Gas leaves our rotary vane pump through two valves under oil, on one side of the pumping unit, and the splash it throws up must be caught before the gas crosses to the exhaust opening on the other side. The part sits on two flat valve retainers, under two M4 screws 28 mm apart on a level line; each screw may stand 0.25 mm off its place, and from 7 mm below the screws the retainers lean outward. Measured from that line, the outlets lie 22 mm below, the oil stands between 2 mm below and 25 mm above, and the casing's wall, which slides past along the pump, comes within 12 mm of the retainers' faces; 4,000 a year are needed.

Splash in front of the retainers needs a roof, and the roof a wall to carry it, so one sheet with one bend is enough. I laser cut it from 1 mm DC01 and bend it at a radius of one thickness. It lives in oil and oil mist, so it is only tumbled, not coated.

The wall reaches 5 mm below the screws. There it still dips 3 mm into the oil at its lowest level, and it stops short of the point where the retainers lean out. The roof's underside is 34 mm above the screws, 9 mm clear of the highest oil. It reaches 10 mm out from the retainers, which leaves 2 mm to the casing at the tightest place: gas rising outside the wall must turn, and the casing still slides on.

At 68 mm long, the sheet runs 20 mm past each screw, so both outlets are covered. The 4.5 mm holes take up the screws' error of 0.25 mm.

The part in CadQuery (millimetres):

```python
"""Oil baffle, built lying on its back: y is up and z points out from the retainers.

The origin is the centre of one screw, on the retainers' faces; x runs to the other screw.
"""

import cadquery as cq

STAND_T = 24
STAND_X = -STAND_T / 2
FRONT_X = -STAND_X
STAGE_1, STAGE_2 = 32, 12
BEARING_T = 12
CENTRE_T = 16
STAGE_1_X = FRONT_X + BEARING_T
CENTRE_X = STAGE_1_X + STAGE_1
STAGE_2_X = CENTRE_X + CENTRE_T
END_X = STAGE_2_X + STAGE_2
FLAP_BACK = 6
SCREW_HOLE = 4.5
FLAP_XS = [CENTRE_X - FLAP_BACK, END_X - FLAP_BACK]
BAFFLE_T, BAFFLE_R, BAFFLE_UP, BAFFLE_DOWN, BAFFLE_ROOF, BAFFLE_ENDS = 1, 1, 33, 5, 8, (-20, 48)
BAFFLE_HOLES = [(0, 0), (FLAP_XS[1] - FLAP_XS[0], 0)]

baffle = (
    cq.Workplane("YZ", origin=(BAFFLE_ENDS[0], 0, 0))
    .moveTo(-BAFFLE_DOWN, 0)
    .lineTo(BAFFLE_UP, 0)
    .tangentArcPoint((BAFFLE_R + BAFFLE_T, BAFFLE_R + BAFFLE_T))
    .vLine(BAFFLE_ROOF)
    .hLine(-BAFFLE_T)
    .vLine(-BAFFLE_ROOF)
    .tangentArcPoint((-BAFFLE_R, -BAFFLE_R))
    .hLineTo(-BAFFLE_DOWN)
    .close()
    .extrude(BAFFLE_ENDS[1] - BAFFLE_ENDS[0])
)
holes = cq.Workplane("XY").pushPoints(BAFFLE_HOLES).circle(SCREW_HOLE / 2).extrude(BAFFLE_T)

result = baffle.cut(holes)
```
